In a locking clamp, this piece swings the moving jaw and takes the push of the toggle.

Datum: its pivot in the frame, jaws shut, z toward the jaw tips, x away from the fixed jaw; mm.

- Pivot: a 5.85 pin at (0, 0), between walls 6.3 apart, carrying 3.7 kN. On the −x side the frame leaves 11 from the pivot.
- Toggle: a 5.85 pin at (34.9, −8.3), between ears 6.3 apart, pushing with 3.1 kN.
- Fork: 4 mm plate with a 6.2 wide slot in its base, joined permanently. The base of its gripping face is at (27.2, 15). It leans 13° toward +x and grips toward −x. The work loads it with 1 kN toward +x, at z = 105.
- Return spring: a hook of 1 mm wire, 4 inside its loop, at (14.5, −9.5), pulling up to 39 N.
- It swings up to 40° and must turn freely, in dust and damp. 30,000 a year.

With walls and ears both 6.3 mm apart, 6 mm plate gives 0.3 mm of running play and needs no spacers. The main pivot bears 3,700 / (6 × 5.85) = 105 MPa. C45 is blanked and drilled, then hardened to 44 HRC and nickel plated once the fork is welded on.

Both pivot holes are 6 mm, which leaves 0.15 mm for holes that are not ground after hardening. The heel round the main pivot reaches 7.8 mm toward the frame, inside the 11 mm allowed.

A 30° ramp guides the fork's slot into place, and a horn rises 18 mm behind the fork to back it.

The spring's small hook could not close round 6 mm plate. The eye is therefore coined from both faces to a 2.5 mm web, with a 4.5 mm hole and about 3 mm of rim.

The part in CadQuery (millimetres):

```python
"""Jaw carrier."""

import math
import cadquery as cq

FORK_PLATE = 4
PLATE = 6
CARRIER_B = (34.9, -8.3)  # the toggle's pivot, from the main pivot
SADDLE_Z = 0.3
RAMP = 30  # the slot's floor slides down it, until the fork lies on the horn
MOVING_FORK_AT, CRANK = (27.2, 15), 13  # from the main pivot
EYE_AT, EYE_R, EYE_RECESS_R, EYE_HOLE, EYE_WEB = (14.5, -9.5), 5.3, 6.5, 4.5, 2.5
RIVET_HOLE = 6


def turned(point, angle, origin=(0, 0)):
    """Where a point lies if its piece stands at origin and leans toward +x by angle."""
    c, s = math.cos(math.radians(angle)), math.sin(math.radians(angle))
    return (origin[0] + point[0] * c + point[1] * s, origin[1] - point[0] * s + point[1] * c, *point[2:])


def rounded(corners):
    """A closed outline on XZ through corners, each with its radius."""
    points, ends = [cq.Vector(x, y) for x, y, _ in corners], []
    for corner, before, at, after in zip(corners, points[-1:] + points, points, points[1:] + points):
        back, on = (before - at).normalized(), (after - at).normalized()
        cut = corner[2] / math.tan(back.getAngle(on) / 2)
        ends.append((at + back * cut, at + on * cut))
    outline = cq.Workplane("XZ").moveTo(ends[-1][1].x, ends[-1][1].y)
    for start, end in ends:
        outline = outline.lineTo(start.x, start.y).tangentArcPoint((end.x, end.y), relative=False)
    return outline.close()


def seat(at, lean, side, horn):
    """Corners of a fork's seat: a ramp that runs through its slot, and the horn behind."""
    slope = math.tan(math.radians(RAMP))
    corners = [(4.5, SADDLE_Z + 4.5 * slope, 2.5), (-FORK_PLATE, SADDLE_Z - FORK_PLATE * slope, 1.2), (-FORK_PLATE, horn, 1)]
    return [turned((side * x, *rest), lean, at) for x, *rest in corners]


CARRIER_HEEL = [(-7.8, 5.5, 7.5), (-7.8, -8, 7.5)]  # between the cheeks
CARRIER = [*CARRIER_HEEL, (8, -7.5, 10), (24, -11, 6), (31, -16.5, 7), (42, -16.5, 7.5), (48.6, 10, 50), (44.5, 27.5, 10),
           *seat(MOVING_FORK_AT, CRANK, -1, 18)[::-1], (19, 14.5, 5)]

eye = cq.Workplane("XZ").moveTo(*EYE_AT).circle(EYE_R).extrude(PLATE / 2, both=True)
rivet_holes = cq.Workplane("XZ").pushPoints([(0, 0), CARRIER_B]).circle(RIVET_HOLE / 2).extrude(PLATE, both=True)
eye_hole = cq.Workplane("XZ").moveTo(*EYE_AT).circle(EYE_HOLE / 2).extrude(PLATE, both=True)

carrier = rounded(CARRIER).extrude(PLATE / 2, both=True).union(eye).cut(rivet_holes).cut(eye_hole)
for way in (-1, 1):  # the eye is coined thin for the spring's hook
    recess = cq.Workplane("XZ").workplane(offset=way * EYE_WEB / 2).moveTo(*EYE_AT).circle(EYE_RECESS_R)
    carrier = carrier.cut(recess.extrude(way * PLATE))

result = carrier
```
